In a forklift's middle mast frame, one bracket per side must join lift cylinder, chain sheave and rail. Distances are rearward from the rail's rear face and up from a welded arm below.

- The rail's face is free to weld from 0 up to the next arm at 680 mm. Rollers inside the rail try to twist it along this length.
- A 25 mm pad for the cylinder's rod joins the bracket's outer side at 245 mm up. The rod's axis is 80 mm back, and pushes up with up to 31 kN.
- A 30 mm sheave pin sits 125 mm back, 450 mm up. This side takes about 6.5 kN of the chain's load.
- A bridge, 25 mm thick, crosses at 540 mm up, from 60 to 190 mm back, and brings the chain's other 18.5 kN.
- Sideways there are 40 mm between hose sheave and cylinder barrel. The rod's axis is 32.5 mm outside this gap, and the bridge's load hangs 122 mm inside it. The fixed mast stands 210 mm back.
- 120 a year.

The loads act up and down, on either side of the bracket, so a single thick upright plate between them can link them. At 30 mm it fits the 40 mm between hose sheave and barrel with 10 mm to spare.

The plate uses the whole 680 mm of rail between the two arms. Below the rod pad it narrows to a 70 mm deep spine, which is there to hold the rail against twisting. Above the pad it widens to 190 mm to reach behind the sheave pin, still 20 mm clear of the fixed mast. A 60 mm radius in the inside corner at the spine eases the change of width.

The rod's 31 kN at 80 mm makes 2.5 kN m and the chain's 25 kN at 125 mm makes 3.1 kN m the other way, both small for a joint 680 mm deep. Sideways the rod, 57 mm outside the plate's middle, and the bridge's 18.5 kN, 137.5 mm inside it, tip the plate the same way, with 1.8 + 2.5 = 4.3 kN m. This reaches the rail as torsion in the plate. Over only the 375 mm of height between spine and bridge it makes 4.3 kN m / (375 x 30² / 3 mm³) = 38 MPa. Where the bridge enters, its 2.5 kN m first bends the plate across its thickness. Even if all of it went down through the bridge's 130 mm of depth, it would make 2.5 kN m / (130 x 30² / 6 mm³), about 130 MPa, well under the steel's yield of 345 MPa. Twisting of the rail is the harder duty, so the steel is S355.

A slot 26 mm high takes the bridge. The outline is flame-cut, and only the 30 mm pin hole is reamed.

The model, in CadQuery:

```python
"""Head cheek. y runs forward and z up, from the truck's origin: the rail's rear face is at y = 470, the top of the arm below at z = 2020."""

import cadquery as cq

RAIL_W = 160
RAIL_Y = 550
RAIL_REAR = RAIL_Y - RAIL_W / 2
RAIL_TOP = 2820
RAM_Y = 390
RAM_PAD_Z = 2265
SHEAVE_PIN = 30
SHEAVE_Y = 345
SHEAVE_Z = 2470
ARM_T = 30
ARM_H = 200
HEAD_TOP = 2560
BRIDGE_T = 25
MIDDLE_TIES = (175, 680, 1300, 1920)
TOP_ARM = (50, 120)
SPINE = 70

foot, top, rear = MIDDLE_TIES[-1] + ARM_H / 2, RAIL_TOP - TOP_ARM[1], SHEAVE_Y - 65
cheek = (
    cq.Workplane("YZ")
    .polyline([
        (RAM_Y - 50, RAM_PAD_Z),
        (RAIL_REAR - SPINE, RAM_PAD_Z - 80),
        (RAIL_REAR - SPINE, foot),
        (RAIL_REAR, foot),
        (RAIL_REAR, top),
        (rear, top),
        (rear, HEAD_TOP + BRIDGE_T + 1),  # takes the bridge
        (SHEAVE_Y + 66, HEAD_TOP + BRIDGE_T + 1),
        (SHEAVE_Y + 66, HEAD_TOP),
        (rear, HEAD_TOP),
        (rear, SHEAVE_Z - 70),
    ])
    .close()
    .moveTo(SHEAVE_Y, SHEAVE_Z)
    .circle(SHEAVE_PIN / 2)
    .extrude(ARM_T)
)
cheek = cheek.edges(
    cq.selectors.NearestToPointSelector((ARM_T / 2, RAIL_REAR - SPINE, RAM_PAD_Z - 80))
).fillet(60)
cheek = cheek.edges(
    cq.selectors.NearestToPointSelector((ARM_T / 2, rear, SHEAVE_Z - 70))
).fillet(30)

result = cheek
```
